Link a servo's arm to an elevon's connector on a small, fast aircraft. Measure from the middle of the arm's hole.

The arm is plastic, 1.5 mm thick, and its hole is 1.1 mm across. The connector's hole takes wire up to 1.3 mm and clamps it with a set screw. It lies 97.5 mm aft, 5.3 mm lower and 1.7 mm outboard, and the arm's hole points outboard.

The link pushes with 4 N at full speed. The arm swings through about 66 degrees, so the end in the hole has to turn. It must not work its way out, and it must have no slack: the elevon's lever is only 16 mm long, so 0.1 mm is already a third of a degree. The link runs in the open air under the wing, over wet grass. The pilot sets the neutral position at the connector, so allow some length for that. 300 are needed each year.

The link needs no end fitting at the arm if the wire itself is bent to stay in. It is hard-drawn 304 stainless wire, 1 mm thick, which doesn't rust in wet grass.

As a strut 97.6 mm long it buckles at π² × 193,000 × 0.049 / 97.6² = 9.8 N, about 2.5 times the load.

A Z-bend holds it in the arm. I bend it by 85 degrees, not 90, so the short leg slants by 5 degrees in the hole. There it takes up 1.0 + 1.5 × tan 5° = 1.13 mm, a little more than the hole's 1.1 mm. It wedges lightly and leaves no slack.

The bends have a 1 mm radius on the wire's centre line. They set the long part 1.7 mm outboard of the hole's middle, in line with the connector. A 3 mm tail keeps the wire from slipping out. At the other end 5 mm pass beyond the connector's middle, for setting the neutral.

The part in FreeCAD (millimetres):

```python
"""Pushrod. Runs aft along y, from a Z-bend whose middle is the origin."""

import math
import FreeCAD as App
import Part
from FreeCAD import Vector

SERVO_Y, SERVO_Z = 192, 3.8
ARM_R = 13
ROD_D, ROD_BEND_R, ROD_BEND, ROD_LEG, ROD_TAIL, ROD_SPARE = 1, 1, 85, 1.6, 3, 5     # the slanted leg wedges in the arm's hole, without play
ROD_OFFSET = ROD_BEND_R * (1 - math.cos(math.radians(ROD_BEND))) + ROD_LEG / 2 * math.sin(math.radians(ROD_BEND))
ROD_LEAD = ROD_BEND_R * math.sin(math.radians(ROD_BEND)) + ROD_LEG / 2 * math.cos(math.radians(ROD_BEND))
HORN_Y = 289.5
HORN_Z = -14.5
ROD_WAY = Vector(0, HORN_Y - SERVO_Y, HORN_Z - SERVO_Z + ARM_R)
ROD_STRAIGHT = ROD_WAY.Length - ROD_LEAD + ROD_SPARE

# The Z-bend is point-symmetric about the origin
bend = math.radians(ROD_BEND)
leg_end = Vector(math.sin(bend), math.cos(bend), 0) * (ROD_LEG / 2)
bend_middle = Vector(ROD_OFFSET - ROD_BEND_R * (1 - math.cos(bend / 2)), ROD_LEAD - ROD_BEND_R * math.sin(bend / 2), 0)
bend_end = Vector(ROD_OFFSET, ROD_LEAD, 0)
start = Vector(-ROD_OFFSET, -ROD_LEAD - ROD_TAIL, 0)
end = Vector(ROD_OFFSET, ROD_LEAD + ROD_STRAIGHT, 0)

tail = Part.LineSegment(start, -bend_end)
first = Part.Arc(-bend_end, -bend_middle, -leg_end)
leg = Part.LineSegment(-leg_end, leg_end)
second = Part.Arc(leg_end, bend_middle, bend_end)
straight = Part.LineSegment(bend_end, end)
path = Part.Wire([curve.toShape() for curve in (tail, first, leg, second, straight)])

profile = Part.Wire([Part.makeCircle(ROD_D / 2, start, Vector(0, 1, 0))])
result = path.makePipeShell([profile], True, False)
Part.show(result)
```
